Twice in a robot's wrist, a 12 mm shaft has to turn another at right angles, at equal speed. This gear sits on the 12 mm shaft; its partner is cut on the crossing shaft and will copy your teeth. Two per robot make 3,000 a year.

Take the crossing point of the axes as zero and measure along the 12 mm shaft. A fixed collar or clip stands at 36.5 mm, with a shim of about 0.5 mm before it to set the mesh. The key is 4 × 4 × 14, 1.5 mm proud, and lies between roughly 19 and 34 mm. Nothing may reach further than 25 mm from the shaft's axis, because a reducer is there.

Peak torque is 5.4 Nm, both ways, at 2,950 rpm in oil. The gear must not creep along the shaft toward its partner.

I make the gear as large as the room allows, since that lowers the tooth force. 18 teeth of module 2.5 have a 45 mm pitch circle. With shortened tips the outside is 47.8 mm, just over 1 mm clear of the reducer.

The teeth are about 9 mm long. At their mean radius of 19 mm, 5.4 Nm is 280 N, and roughly 40 MPa at the root. Wear and noise matter more: the teeth pass at 7 m/s. So I use 16MnCr5, case-hardened and tumbled smooth. Straight milled teeth are a compromise at this speed.

A Ø24 hub runs back to 36 mm, where it bears on the shim and takes the thrust. It leaves 4.3 mm of steel over the keyway. An M5 set screw, a quarter turn from the key, stops the gear from creeping forward. The bore is ground after hardening, to keep the teeth true to the shaft.

The part in CadQuery (millimetres):

```python
"""A6 bevel gear."""

import math
import cadquery as cq

LEAD_IN = 0.5
ROD_KEY = (4, 4, 14, 2.5)  # DIN 6885-3: width, height, length, depth in the shaft
SET_SCREW = (5, 5)  # ISO 4026
KEY_ROOM = 0.2  # over a key, in the hub
ROD_D = 12
BEVEL_MODULE, BEVEL_TEETH, BEVEL_TOE, BEVEL_BACK = 2.5, 18, 16, 25  # stub teeth; faces from the apex
BEVEL_ADDENDUM, BEVEL_DEDENDUM, BEVEL_BACKLASH = 2, 2.6, 0.15
A6_HUB = (24, 36)


def keyway_top(key, d):
    return d / 2 - key[3] + key[1] + KEY_ROOM


def gap_flank(module, teeth, root, tip, backlash, count=6):
    """Radius and angle along one flank of an involute tooth gap of 20 degrees, from root to tip."""
    pitch, pressure = module * teeth / 2, math.radians(20)
    base = pitch * math.cos(pressure)
    start = (math.pi * module / 4 + backlash / 2) / pitch - math.tan(pressure) + pressure
    first, last = (math.sqrt(max(r / base, 1) ** 2 - 1) for r in (root, tip))
    rolls = [first + (last - first) * k / (count - 1) for k in range(count)]
    return [(root, start)] * (root < base) + [(base * math.hypot(1, t), start + t - math.atan(t)) for t in rolls]


def polar(radius, angle):
    return radius * math.cos(angle), radius * math.sin(angle)


def bevel_flank(cone, count=6):
    """Points on one flank of a mitre gear's gap, flat on the back cone, from root to tip; the pitch point is the origin."""
    flank = gap_flank(BEVEL_MODULE, BEVEL_TEETH * math.sqrt(2), cone - BEVEL_DEDENDUM, cone + BEVEL_ADDENDUM + 0.5, BEVEL_BACKLASH, count)
    return [(u - cone, v) for u, v in (polar(r, a) for r, a in flank)]


def bevel_blank():
    """The toothed part of a mitre gear's half section: toe, tip, back."""
    pitch, rise = BEVEL_MODULE * BEVEL_TEETH / 2, BEVEL_ADDENDUM / math.sqrt(2)
    return [(BEVEL_TOE * (pitch + rise) / (pitch - rise), BEVEL_TOE), (pitch + rise, pitch - rise), (2 * pitch - BEVEL_BACK, BEVEL_BACK)]


def bevel_gap():
    """One tooth gap, tapering towards the apex."""
    pitch = BEVEL_MODULE * BEVEL_TEETH / 2
    flank = bevel_flank(pitch * math.sqrt(2))
    wires = []
    for size in (0.6, 1.05):
        near, far = ([(x * size, y * side * size) for x, y in flank] for side in (1, -1))
        back_cone = cq.Plane(origin=(pitch * size, 0, pitch * size), xDir=(1, 0, -1), normal=(1, 0, 1))
        wires.append(
            cq.Workplane(back_cone)
            .moveTo(*far[1])
            .lineTo(*far[0])
            .lineTo(*near[0])
            .lineTo(*near[1])
            .spline(near[2:], includeCurrent=True)
            .lineTo(*far[-1])
            .spline(far[-2:0:-1], includeCurrent=True)
            .close()
            .val()
        )
    return cq.Solid.makeLoft(wires, True)


def led_in(d, z0, z1):
    """The half section of a bore with a lead-in at both ends, from z1 back to z0."""
    return [(d / 2 + LEAD_IN, z1), (d / 2, z1 - LEAD_IN), (d / 2, z0 + LEAD_IN), (d / 2 + LEAD_IN, z0)]


hub = A6_HUB
shaft = ROD_D

outer = bevel_blank() + [(hub[0] / 2, BEVEL_BACK), (hub[0] / 2, hub[1])]
part = (
    cq.Workplane("XZ")
    .polyline(outer + led_in(shaft, BEVEL_TOE, hub[1]))
    .close()
    .revolve(360, (0, 0, 0), (0, 1, 0))
)

gap = bevel_gap()
for k in range(BEVEL_TEETH):
    part = part.cut(cq.Workplane(obj=gap.rotate(cq.Vector(0, 0, 0), cq.Vector(0, 0, 1), 360 * k / BEVEL_TEETH)))

keyway = cq.Workplane("XY", origin=(0, 0, BEVEL_TOE)).box(
    keyway_top(ROD_KEY, shaft), ROD_KEY[0], hub[1] - BEVEL_TOE, centered=(False, True, False)
)

# The set screw enters the hub a quarter turn from the key.
set_screw = (
    cq.Workplane("XZ", origin=(0, 0, (BEVEL_BACK + hub[1]) / 2))
    .circle(SET_SCREW[0] / 2)
    .extrude(-hub[0] / 2)
)

result = part.cut(keyway).cut(set_screw)
```
